Worktop for a robot bench, at most 1,400 × 900 mm. Datum: near left corner; x right, y back, in mm.

Below it:
- leg threads M8 at x 73 and 1,197, y 33 and 693
- 50 wide rails at y 135 and 547.

The arm's base, 149 across, stands at (530, 716). Four M8 screws on a 132 circle, at 45°, pass into a steel pad. Two 8 mm pins, 65 before and behind the centre, are held in the top.

M8 screws from above hold:
- a post at x 56, y 515, 580 and 668
- a fixture at x 405 and 553, y 185 and 315
- a cup at (180, 462).

A start button, 64 × 42, rises through the front edge at (552, 10). Cable bushes: 60 at (705, 655), 25 at (120, 630). A hose clip takes M4 in the back edge at x 700.

Loads: 1,000 N anywhere on the edge.

The plate has to be thread, seat and table at once. I choose 12 mm aluminium 6061-T6: it gives M8 screws twelve millimetres of thread, takes a countersunk M8 head, and leaves room for an M4 thread in its edge.

At the back it overhangs the second rail by 218 mm, twice as far as in front. With 200 mm of width at work, 1,000 N gives 1,000 × 218 / (200 × 12² / 6) = 45 MPa.

It measures 1,270 × 790 mm, with 25 mm corner radii. The back edge nearly meets the base's rim and leaves 5 mm of metal behind the rear pin. The front notch, 85 × 34 mm, clears the button by at least 3 mm. Its two corners on the front edge lie right where a hand reaches for the button. The rims' chamfers alone would leave them sharp over 11 of the plate's 12 mm, so both have a 5 mm radius.

A laser cuts the outline and openings. Then the holes are countersunk, tapped, or reamed 0.03 mm under size for the pins. Both rims get a 0.5 mm chamfer for hands, and the plate is anodised.

The model, in build123d:

```python
"""Top."""

from collections import namedtuple
from math import cos, radians, sin
from build123d import *

PITCH = {2: 0.4, 2.5: 0.45, 3: 0.5, 4: 0.7, 5: 0.8, 6: 1, 8: 1.25, 10: 1.5, 12: 1.75}
CLEARANCE = {2: 2.4, 2.5: 2.9, 3: 3.4, 4: 4.5, 5: 5.5, 6: 6.6, 8: 9, 10: 11}
SUNK_HEAD = 2.24  # ISO 10642: head over thread
EDGE_BREAK = 0.5  # the chamfer on cut edges that a hand meets
DOWEL_PRESS = 0.03
FRONT = (0, -1, 0)
DOWN = (0, 0, -1)
Bore = namedtuple("Bore", "at along d depth tap pitch thread sink ream blind", defaults=(0, 0, 0, 0, False, False))
BASE_CIRCLE = 66
BASE_PIN = 8
TOP_CLIP_X = 700
TOP_L = 1270
TOP_W = 790
TOP_T = 12
TOP_CORNER = 25
NOTCH, GROMMET, GROMMET_D, POST_HOLE, POST_HOLE_D = (510, 595, 34), (705, 655), 60, (120, 630), 25
ROBOT = (530, 716)
LEG_X = (73, 1197)
LEG_Y = (33, 693)
FOOT_BAR_SCREWS = ((56, 515), (56, 580), (56, 668))
FIXTURE_SCREWS = [(x, y) for x in (405, 553) for y in (185, 315)]
CUP_AT = (180, 462)


def outline(points, plane=Plane.XY):
    """A closed sketch through corners (u, v) or (u, v, radius)."""
    with BuildSketch() as sketch:
        with BuildLine():
            Polyline(*[p[:2] for p in points], close=True)
        make_face()
        for u, v, radius in (p for p in points if len(p) > 2):
            fillet(sketch.vertices().sort_by_distance((u, v, 0))[0], radius)
    return plane * sketch.sketch


def polar(radius, angle, z=0):
    return (radius * cos(radians(angle)), radius * sin(radians(angle)), z)


def spaced(count, first=0):
    return [first + k * 360 / count for k in range(count)]


def plain(at, along, d, depth, ream=False, blind=False):
    return Bore(tuple(at), tuple(along), d, depth, ream=ream, blind=blind)


def clear(at, along, screw, depth):
    return plain(at, along, CLEARANCE[screw], depth)


def sunk(at, along, screw, depth, below=0):
    return Bore(tuple(at), tuple(along), CLEARANCE[screw], depth, sink=SUNK_HEAD * screw + 2 * below)


def tapped(at, along, screw, thread, pitch=0, through=False):
    pitch = pitch or PITCH[screw]
    return Bore(tuple(at), tuple(along), round(20 * (screw - pitch)) / 20, thread + (0 if through else 2.5 * pitch), screw, pitch, thread)


def drill(bores):
    """Cuts the holes into the part that is being built; threads stand at their major diameter."""
    tools = []
    for b in bores:
        mouth = Plane(b.at, z_dir=b.along)
        tools.append(Solid.make_cylinder(b.d / 2, b.depth, mouth))
        if b.tap:
            tools.append(Solid.make_cylinder(b.tap / 2, b.thread, mouth))
        if b.blind:
            tools.append(Solid.make_cone(b.d / 2, 0, 0.3 * b.d, mouth.offset(b.depth)))
        if b.sink:
            tools.append(Solid.make_cone(b.sink / 2, b.d / 2, (b.sink - b.d) / 2, mouth))
    add(tools, mode=Mode.SUBTRACT)


def end_edges(piece):
    """The edges of the lowest and of the highest face."""
    faces = piece.faces().sort_by(Axis.Z)
    return faces[0].edges() + faces[-1].edges()


BASE_BOLTS = [polar(BASE_CIRCLE, a) for a in spaced(4, 45)]
BASE_PINS = [polar(BASE_CIRCLE - 1, a) for a in (90, 270)]
TOP_OUTLINE = [(0, 0, TOP_CORNER), (NOTCH[0], 0, 5), (NOTCH[0], NOTCH[2], 8), (NOTCH[1], NOTCH[2], 8), (NOTCH[1], 0, 5), (TOP_L, 0, TOP_CORNER), (TOP_L, TOP_W, TOP_CORNER), (0, TOP_W, TOP_CORNER)]  # the notch's front corners are round for the hand that reaches in
TOP_SCREWS = [sunk((x, y, 0), DOWN, 8, TOP_T) for x in LEG_X for y in LEG_Y]
TOP_BORES = [*TOP_SCREWS, *[clear((ROBOT[0] + x, ROBOT[1] + y, 0), DOWN, 8, TOP_T) for x, y, _ in BASE_BOLTS], *[plain((ROBOT[0] + x, ROBOT[1] + y, 0), DOWN, BASE_PIN - DOWEL_PRESS, TOP_T, True) for x, y, _ in BASE_PINS],
             *[tapped((x, y, 0), DOWN, 8, TOP_T, through=True) for x, y in (*FOOT_BAR_SCREWS, *FIXTURE_SCREWS, CUP_AT)], tapped((TOP_CLIP_X, TOP_W, -TOP_T / 2), FRONT, 4, 8)]
TOP_OPENINGS = [plain((*GROMMET, 0), DOWN, GROMMET_D, TOP_T), plain((*POST_HOLE, 0), DOWN, POST_HOLE_D, TOP_T)]

with BuildPart() as top:
    extrude(outline(TOP_OUTLINE), TOP_T, dir=DOWN)
    chamfer(end_edges(top), EDGE_BREAK)
    drill(TOP_BORES + TOP_OPENINGS)

result = top.part
```
